A manipulator's forearm turns in an upright round housing, 114.3 mm outside, and two of these level pieces, 219 mm apart in height, are all that joins that housing to the elbow's two side plates. The side plates' inner faces are 140 mm apart; their front edges stand 40 mm behind the housing's axis, and they run on backward from there. The forearm's moment of 1.06 kN m loads each piece with 4.8 kN in its own plane, in any direction, besides 0.5 kN of weight; 120 a year, indoors.

Nearly all of the load lies in the piece's plane, so a thin flat plate is the right form: 6 mm S355, laser cut and welded at every edge that carries load.

The front is a half circle that embraces the housing, which gives a seam about 180 mm long. From there the plate widens to 140 mm, to fill the space between the side plates, and runs 60 mm along each of them. At the side plates' front edge, 29 mm of deck stands on either side of the housing. If the whole 4.8 kN went through those two strips, they would see 14 MPa.

The tips beside the housing are 3 mm wide, just enough to lead the seam right to the half circle's ends. All edges stay as cut, because most of them disappear under weld and the piece is painted with the elbow.

The model, in CadQuery:

```python
"""Elbow deck."""

import cadquery as cq

ELBOW_OFFSET = 155
PLATE_IN = 70
PLATE_FRONT = -115
ELBOW_D = 114.3
DECK_T = 6
DECK_L = 100

front, tip = ELBOW_OFFSET + PLATE_FRONT, ELBOW_D / 2 + DECK_T / 2
elbow = cq.Workplane("XY").circle(ELBOW_D / 2).extrude(DECK_T)

result = (
    cq.Workplane("XY")
    .polyline([(0, -tip), (front, -PLATE_IN), (DECK_L, -PLATE_IN), (DECK_L, PLATE_IN), (front, PLATE_IN), (0, tip)])
    .close()
    .extrude(DECK_T)
    .cut(elbow)
)
```
